- The head of a sensor mast on a classroom robot: it holds the tray of an infrared receiver so that the tray looks up and forward, leaning back 45 degrees.
- Below: two upright prongs, 2.2 mm across the mast by 1.9 mm, 5.5 mm long, with centres 7.2 mm apart. Small barbs on their sides need plastic to bite into. The collar that they stand on is 11.6 x 4.2 mm.
- Above: the tray's flat underside, 22.6 mm wide, with one 3.2 mm hole on its centre line, 11.5 mm from its upper end. Its place along the slope should be adjustable by a millimetre or so.
- A 5 N knock on the receiver in the tray, 38 mm above the collar.
- Indoors; 3,000 a year.

This is a bent bar, 12 mm wide and 4.2 mm thick, to match the collar. An upright foot of 15 mm takes the prongs, and a leg of 19.5 mm leans back at 45 degrees under the tray. ABS is soft enough for the barbs to bite. As a bar it is also strong enough: the knock gives 5 x 38 / 28 = 7 MPa at the foot's end, across the sockets. The thin walls that the prongs press on are to be tested.

The two sockets are 2.3 x 2.0 mm and 6 mm deep, so the prongs slide in and don't touch bottom. About 1 mm of wall stays round them.

The tray's screw passes through a slot 4.8 mm long and 3.2 mm wide, which gives 0.9 mm of shift each way. The mould parts along the sloping face, so its halves meet inside the slot and form it without a slide. The two sockets run at 45 degrees to the mould's opening, so they do need a slide, drawn out along the foot.

CAD program (FreeCAD, mm):

```python
"""Obtuse joiner."""

import math
import FreeCAD as App
import Part
from FreeCAD import Vector

DRAFT, SEAT_DRAFT = 1, 0.6
M3_CLEAR = 3.2
JOINER_W = 12
JOINER_T = 4.2
PRONG_W = 2.3
PRONG_T = 2
PRONG_L = 5.5
PRONG_Y = 3.6
MAST_LEAN, OBTUSE_FOOT, OBTUSE_LEG, OBTUSE_HOLE, OBTUSE_SLOT = 45, 15, 19.5, 14.2, 4.8


def rectangle(length, width, z):
    x, y = length / 2, width / 2
    return Part.makePolygon([Vector(-x, -y, z), Vector(x, -y, z), Vector(x, y, z), Vector(-x, y, z), Vector(-x, -y, z)])


SLOPE = App.Placement(Vector(0, 0, 0), App.Rotation(Vector(0, 1, 0), MAST_LEAN))  # outer face of the obtuse joiner's sloping leg, from the knee


def on_slope(along, below):
    point = SLOPE.multVec(Vector(-along, 0, -below))
    return point.x, point.z


knee = on_slope(JOINER_T * math.tan(math.radians(MAST_LEAN / 2)), JOINER_T)
side = [(0, 0), on_slope(OBTUSE_LEG, 0), on_slope(OBTUSE_LEG, JOINER_T), knee, (0.15 - JOINER_T, -OBTUSE_FOOT), (-0.15, -OBTUSE_FOOT)]
outline = Part.makePolygon([Vector(x, -JOINER_W / 2, z) for x, z in side + side[:1]])
joiner = Part.Face(outline).extrude(Vector(0, JOINER_W, 0))

# drafted flanks, narrowing away from the slope
inset = 2 * OBTUSE_LEG * math.tan(math.radians(DRAFT))
flanks = Part.makeLoft([
    rectangle(3 * OBTUSE_LEG, JOINER_W, 0),
    rectangle(3 * OBTUSE_LEG - inset, JOINER_W - inset, -OBTUSE_LEG),
], True, True)
joiner = joiner.common(flanks.transformed(SLOPE.toMatrix()))

# slot for the receiver's screw
slot = Part.makeBox(OBTUSE_SLOT, M3_CLEAR, JOINER_T, Vector(-OBTUSE_HOLE - OBTUSE_SLOT / 2, -M3_CLEAR / 2, -JOINER_T))
joiner = joiner.cut(slot.transformed(SLOPE.toMatrix()))

# drafted prong seats in the foot; the wedge tapers along y, so it is stood up
depth = PRONG_L + 0.5
t, w = PRONG_T / 2, PRONG_W / 2
draft = depth * math.tan(math.radians(SEAT_DRAFT))
seat = Part.makeWedge(-t, 0, -w, -w + draft, -t + draft, t, depth, w, w - draft, t - draft)
seat.rotate(Vector(0, 0, 0), Vector(1, 0, 0), 90)
for y in (-PRONG_Y, PRONG_Y):
    joiner = joiner.cut(seat.translated(Vector(-JOINER_T / 2, y, -OBTUSE_FOOT)))

result = joiner.removeSplitter()
Part.show(result)
```
